This link of a six-axis arm turns on a vertical joint and holds the drive of a horizontal one. The datum is where their axes cross.

- Lower joint: flange face 60 mm down, with a 20 mm pilot, eight M4 threads and a 3 mm dowel on a 48 mm circle. Shroud its 90 mm gear to 19 mm below that face, where a 95 mm seal lip runs.
- The lower screws go in before the horizontal drive, with a straight key.
- Horizontal drive: it enters from the output side. The output face is 76 mm out. A 90 mm flange seats 36.5 mm behind it, with eight M3 screws on an 84 mm circle. The body behind is 73 mm across and ends 98 mm behind the face.
- End 22 mm behind the output face, clear of the next link.
- At the back, end 51 mm from the datum and stay open: the drive's board goes in there, and its leads come up through the lower pilot. A cover held by the drive then shuts the back and the side opposite the lower joint.
- Peak load: 82 N m, twisting or tilting the lower flange.
- Indoors, in view. 150 a year.

The link is a hollow tee with accurate seats at two ends. Milling it from solid would cut most of the block away, and 150 a year don't carry a die. I sand-cast it in A356 and machine only the seats and the end of the neck's skirt, where the seal lip runs.

The 96 mm barrel has 4 mm walls round the motor. Its 90 mm bore centres the drive, and a 10 mm deep ring behind the seat holds the M3 threads. The neck's skirt is bored to 91 mm, which clears the lower gear by 0.5 mm a side.

A 6 mm web bolts to the lower flange. At 82 N m of twist each M4 screw must hold 427 N by friction; tilting puts up to 4 × 82 / (8 × 0.048) = 854 N of tension on one. Both suit about 3.5 kN of preload.

A 57.5 mm window opposite the web lets the key reach all eight screws, whose heads span 55 mm. Fillets of 2.5 mm ease the joint of neck and barrel.

The model, in build123d:

```python
"""Shoulder housing. The axes cross at the origin. It lies on its side: the lower joint is toward -X, and the horizontal drive's output faces +Z."""

import math
from dataclasses import dataclass
from functools import cache
from build123d import *

SHOULDER_OUT, SHOULDER_NECK, SHOULDER_RIM = 76, 60, 51
WALL, STOCK, SPOT, PRINT = 4, 1.5, 1.5, 20  # castings: wall, stock on seats and under screw heads, core prints
WEB, RING_DEPTH, LEAD = 6, 10, 0.5  # input flange, tapped ring behind a gear, lead-in chamfers
FLANGE_T = 7
PILOT_D = 20
DOWEL_D = 3
SEAM = 3
RACE_H = 15.5
CASE_FLANGE = 3.5
PLATE_T, CASE_BACK, END_TURN = 6, 7, 3.5
BRAKE_H = 11
LONG_SPACER = 15
READER_T = 2
SHORT_SPACER = 6
CLEAR = {3: 3.4, 4: 4.5, 5: 5.5, 6: 6.6}
PITCH = {3: 0.5, 4: 0.7, 5: 0.8, 6: 1}
HEAD = {3: 5.5, 4: 7, 5: 8.5, 6: 10}
TAP_DEPTH = 7
DRILL_DEPTH = 8


@dataclass(frozen=True)
class Joint:
    """One size of joint. z = 0 is the face of its output flange, and the drive lies below."""

    size: int
    barrel: float
    gear: float
    gear_len: float
    gear_screws: int
    ring: float
    ring_pcd: float
    ring_w: float
    ring_screws: int
    link_pcd: float
    link_screws: int
    link_m: int
    stator: float
    air_gap: float
    stack: float
    pitch_d = property(lambda j: 2.54 * j.size)
    race_r = property(lambda j: (j.ring_pcd + j.gear - 6) / 4)
    brim = property(lambda j: -FLANGE_T - j.gear_len)
    race_top = property(lambda j: j.brim + RACE_H)
    skirt_end = property(lambda j: j.race_top - 1.5)
    barrel_end = property(lambda j: j.skirt_end - SEAM)
    seat = property(lambda j: j.brim - CASE_FLANGE)
    ring_back = property(lambda j: j.seat - RING_DEPTH)
    skirt_bore = property(lambda j: j.gear + 1)
    way = property(lambda j: j.gear - 12)
    window = property(lambda j: j.link_pcd + HEAD[j.link_m] + 2.5)
    core_top = property(lambda j: j.brim - PLATE_T - 1 - END_TURN)
    floor = property(lambda j: j.core_top - j.stack - END_TURN - 1)
    back = property(lambda j: j.floor - CASE_BACK)
    tail = property(lambda j: j.back - BRAKE_H - 0.5)
    reader = property(lambda j: j.back - LONG_SPACER)
    board = property(lambda j: j.reader - READER_T - SHORT_SPACER)
    gear_holes = property(lambda j: circle_of(j.gear - 6, j.gear_screws, 180 / j.gear_screws))
    ring_holes = property(lambda j: circle_of(j.ring_pcd, j.ring_screws))
    link_holes = property(lambda j: circle_of(j.link_pcd, j.link_screws, 180 / j.link_screws))
    dowel = property(lambda j: [(j.link_pcd / 2, 0)])


J20 = Joint(20, barrel=96, gear=90, gear_len=26, gear_screws=8, ring=70, ring_pcd=62, ring_w=7.5, ring_screws=8, link_pcd=48, link_screws=8, link_m=4, stator=68, air_gap=38, stack=18)
ADD, SUB = Mode.ADD, Mode.SUBTRACT
STANDING = (Align.CENTER, Align.CENTER, Align.MIN)
MIDDLE = [(0, 0)]


def polar(r, angle):
    return r * math.cos(math.radians(angle)), r * math.sin(math.radians(angle))


def circle_of(pcd, count, start=0):
    return [polar(pcd / 2, start + 360 * k / count) for k in range(count)]


def both(v):
    return -v, v


def chamfered(points):
    """A corner with a third number is broken by that much."""
    out = []
    for k, p in enumerate(points):
        here = Vector(*p[:2])
        near = [Vector(*points[(k + n) % len(points)][:2]) for n in (-1, 1)]
        out += [tuple(here + (q - here).normalized() * p[2])[:2] for q in near] if len(p) > 2 else [p]
    return out


def outline(points, plane=Plane.XZ, radii=None):
    """A closed sketch through the points; radii rounds the corners of those numbers."""
    with BuildSketch(plane) as sketch:
        Polygon(*chamfered(points), align=None)
        for k, radius in (radii or {}).items():
            fillet(sketch.vertices().sort_by_distance(points[k][:2])[0], radius)
    return sketch.sketch


def rod(d, z0, z1, at=MIDDLE, mode=ADD):
    with Locations(*[(x, y, min(z0, z1)) for x, y in at]):
        Cylinder(d / 2, abs(z1 - z0), align=STANDING, mode=mode)


def bore(d, z0, z1, at=MIDDLE):
    rod(d, z0, z1, at, SUB)


def block(xs, ys, zs, mode=ADD):
    with Locations((min(xs), min(ys), min(zs))):
        Box(*(abs(b - a) for a, b in (xs, ys, zs)), align=Align.MIN, mode=mode)


def blind_thread(m, z, at, depth=TAP_DEPTH, drilled=DRILL_DEPTH, way=-1, mode=SUB):
    rod(m, z, z + way * depth, at, mode)
    rod(m - PITCH[m], z, z + way * drilled, at, mode)


def facing(origin, way, x=None):
    return Location(Plane(origin, x_dir=x, z_dir=way))


def turned(*sections):
    with BuildPart() as part:
        for section in sections:
            revolve(outline(section), Axis.Z)
    return part.part


def neck_frame(neck):
    """Where a T-shaped housing sits on the joint before it."""
    return facing((-neck, 0, 0), (1, 0, 0), (0, 0, 1))


@cache
def gear_seat(j):
    """What is machined out of a link for its joint."""
    r = j.gear / 2
    with BuildPart() as part:
        revolve(outline([(0, 0), (r + LEAD, 0), (r + LEAD, j.barrel_end), (r, j.barrel_end - LEAD), (r, j.seat), (j.way / 2, j.seat), (j.way / 2, j.ring_back - STOCK - 1), (0, j.ring_back - STOCK - 1)]), Axis.Z)
        blind_thread(3, j.seat, j.gear_holes, mode=ADD)
    return part.part


@cache
def flange_seat(j, spot=True):
    """What is machined out of a link where it goes over the output flange before it."""
    r, pilot = j.skirt_bore / 2, PILOT_D / 2
    with BuildPart() as part:
        revolve(outline([(0, j.skirt_end), (r + LEAD, j.skirt_end), (r, j.skirt_end + LEAD), (r, 0), (pilot + LEAD, 0), (pilot, LEAD), (pilot, WEB), (0, WEB)]), Axis.Z)
        rod(CLEAR[j.link_m], 0, WEB, j.link_holes)
        rod(DOWEL_D + 0.03, 0, WEB, j.dowel)
        if spot:
            rod(j.window - 1, WEB, WEB + SPOT + 1)
    return part.part


def drive_room(j, end):
    """The core round a joint's motor, from its print down to end."""
    seat, way, room = j.gear / 2 - STOCK, j.way / 2 - STOCK, j.barrel / 2 - WALL
    return [(0, j.barrel_end + PRINT), (seat, j.barrel_end + PRINT), (seat, j.seat + STOCK), (way, j.seat + STOCK), (way, j.ring_back), (room, j.ring_back - room + way), (room, end), (0, end)]


def skirt_room(j):
    """The core of the skirt and the pilot hole."""
    r, hole = j.skirt_bore / 2 - STOCK, PILOT_D / 2 - STOCK
    return [(0, j.skirt_end - PRINT), (r, j.skirt_end - PRINT), (r, -STOCK), (hole, -STOCK), (hole, WEB + 2), (0, WEB + 2)]


@cache
def tee_body(j, out, neck, rim):
    r = j.barrel / 2
    with BuildPart() as part:
        rod(j.barrel, -rim, out + j.barrel_end)
        add(neck_frame(neck) * turned([(0, j.skirt_end), (r, j.skirt_end), (r, -4), (r - 3, neck), (0, neck)]))
        fillet(part.edges().filter_by(GeomType.BSPLINE), 2.5)
    return part.part


@cache
def tee_room(j, out, neck, rim):
    r, face = j.barrel / 2, WEB + SPOT
    with BuildPart() as side:
        with Locations(neck_frame(neck)):
            rod(j.barrel - 2 * WALL - 5, face, neck)
        block(both(2 * r), both(r), (out + j.ring_back - 1, out), SUB)
    with BuildPart() as part:
        add(Pos(0, 0, out) * turned(drive_room(j, -out - rim - PRINT)))
        with Locations(neck_frame(neck)):
            bore(j.window + 6, 0, face)
            rod(j.window, face, neck + r + PRINT)
        add(side.part)
        add(neck_frame(neck) * turned(skirt_room(j)))
    return part.part


def tee_housing(j, out, neck, rim):
    """A barrel for one joint, on a neck that the joint before turns; the neck's screws are driven through the window opposite."""
    with BuildPart() as part:
        add(tee_body(j, out, neck, rim))
        add(tee_room(j, out, neck, rim), mode=SUB)
        add(Pos(0, 0, out) * gear_seat(j), mode=SUB)
        add(neck_frame(neck) * flange_seat(j), mode=SUB)
    return part.part


SHOULDER = (J20, SHOULDER_OUT, SHOULDER_NECK, SHOULDER_RIM)


@cache
def make_shoulder_housing():
    return tee_housing(*SHOULDER)


result = make_shoulder_housing()
```
